- Hangs a gantry's arm square under the rail's carriage. Datum: middle of the carriage's underside, x along the rail, y to the rear.
- Carriage above: 90 x 70 mm, M3 threads at x ±31.5, y ±30.5.
- Arm below: a beam 30 mm wide along y, with slots for M3 square nuts at x ±8.5. It may be drilled on its middle line.
- A drag chain's end, 23 mm wide, is screwed on at x −28 and −20, y 49.5.
- With the arm on, a 2.5 mm key must reach clamp screws at x ±21.5, y ±6.6, which shift 4.4 mm along x. A screwdriver must reach nuts at x ±25.3, y −24.25.
- A jammed scoop twists the arm about y with 29 N m.
- 300 a year, damp air.

The twist sets the thickness. The arm's screws must lie beyond the carriage, at y −55 and 70, so the plate grows a tongue 30 mm wide at each end. Each takes half of 29 N m. At 4 mm that is 14,500/(0.31 × 30 × 4²) = 97 MPa in shear, where 6061-T6 yields near 160. At 3 mm it would be about 172 MPa and would bend.

Screws in slots can't hold a right angle. Two 3 mm dowels, pressed into reamed holes 56 mm apart on the middle line, enter the beam and square it to the plate. The plate's own four screws have 3.4 mm holes, 43.8 mm from the middle, so it can still turn 0.2/43.8, or about 0.26°, either way on the carriage. Set the arm to the rail with a square before tightening them.

The body is 76 mm wide to take the carriage's screws outside the beam. On the left it runs back to y 63 to carry the chain's end.

Four slots 4 mm wide and two 8 mm holes, all clear of the beam, keep belt and rollers adjustable. The outline is laser cut, and a flat plate needs nothing more than drilling and reaming.

CAD program (CadQuery, mm):

```python
"""Cross plate. z = 0 is its underside, on the arm; the carriage's underside, the brief's datum, lies at z = 4."""

import math
import cadquery as cq

CLEAR = {3: 3.4, 4: 4.5}
DOWEL_D = 3
KEY_HOLE, DRIVER_HOLE = 4, 8  # let a hex key and a screwdriver through a plate
GUIDE_D = 6
GUIDE_Y = 14
TOP_SLOT_Y = 8.5
CLAMP_X = 21.5
CLAMP_Y = 6.6
CAR_W = 70
CLAMP_TRAVEL = 4.4
ROLLER_ROOT = 14.5
ROLLER_X, ROLLER_Y = 25, GUIDE_Y + (GUIDE_D + ROLLER_ROOT) / 2
ECCENTRIC = 0.3
TABLE_M3 = [(x, y) for x in (-31.5, -13, 13, 31.5) for y in (-30.5, 30.5)]
CROSS_T, CROSS_L, CROSS_W, CROSS_FRONT, CROSS_REAR, CROSS_WING = 4, 76, 30, -72, 78, 63
CROSS_SCREWS = [(x, y) for x in (-TOP_SLOT_Y, TOP_SLOT_Y) for y in (-55, 70)]
CROSS_M3 = [(x, y) for x, y in TABLE_M3 if abs(x) > CROSS_W / 2]
CROSS_DOWELS = (-28, 28)  # on the arm's middle line; they square it to this plate
END_LINK_SCREWS = (5, 13)  # from the chain's tip
X_CHAIN_Y, X_CHAIN_START = 49.5, -33  # x from the carriage
ROLLERS = [(x, y) for y in (-ROLLER_Y, ROLLER_Y) for x in (-ROLLER_X, ROLLER_X)]  # those at -y sit on eccentrics
ECCENTRICS = [(x + math.copysign(ECCENTRIC, x), y) for x, y in ROLLERS if y < 0]
CLAMP_SLOTS = [(x, y) for x in (-CLAMP_X, CLAMP_X) for y in (-CLAMP_Y, CLAMP_Y)]
CROSS_CHAIN = [(X_CHAIN_START + d, X_CHAIN_Y) for d in END_LINK_SCREWS]

half, tongue, side = CROSS_L / 2, CROSS_W / 2, CAR_W / 2
plate = (
    cq.Workplane("XY")
    .polyline([
        (-tongue, CROSS_FRONT), (tongue, CROSS_FRONT), (tongue, -side), (half, -side),
        (half, side), (tongue, side), (tongue, CROSS_REAR), (-tongue, CROSS_REAR),
        (-tongue, CROSS_WING), (-half, CROSS_WING), (-half, -side), (-tongue, -side),
    ])
    .close()
    .extrude(CROSS_T)
    .edges("|Z")
    .fillet(2)
)

# the belt's tension and the rollers' play are set through the slots and the driver holes
plate = (
    plate.faces(">Z")
    .workplane(origin=(0, 0, 0))
    .pushPoints(CLAMP_SLOTS)
    .slot2D(CLAMP_TRAVEL + KEY_HOLE, KEY_HOLE)
    .cutThruAll()
    .pushPoints(ECCENTRICS)
    .hole(DRIVER_HOLE)
    .pushPoints(CROSS_SCREWS + CROSS_M3 + CROSS_CHAIN)
    .hole(CLEAR[3])
    .pushPoints([(0, y) for y in CROSS_DOWELS])
    .hole(DOWEL_D)
)

result = plate
```
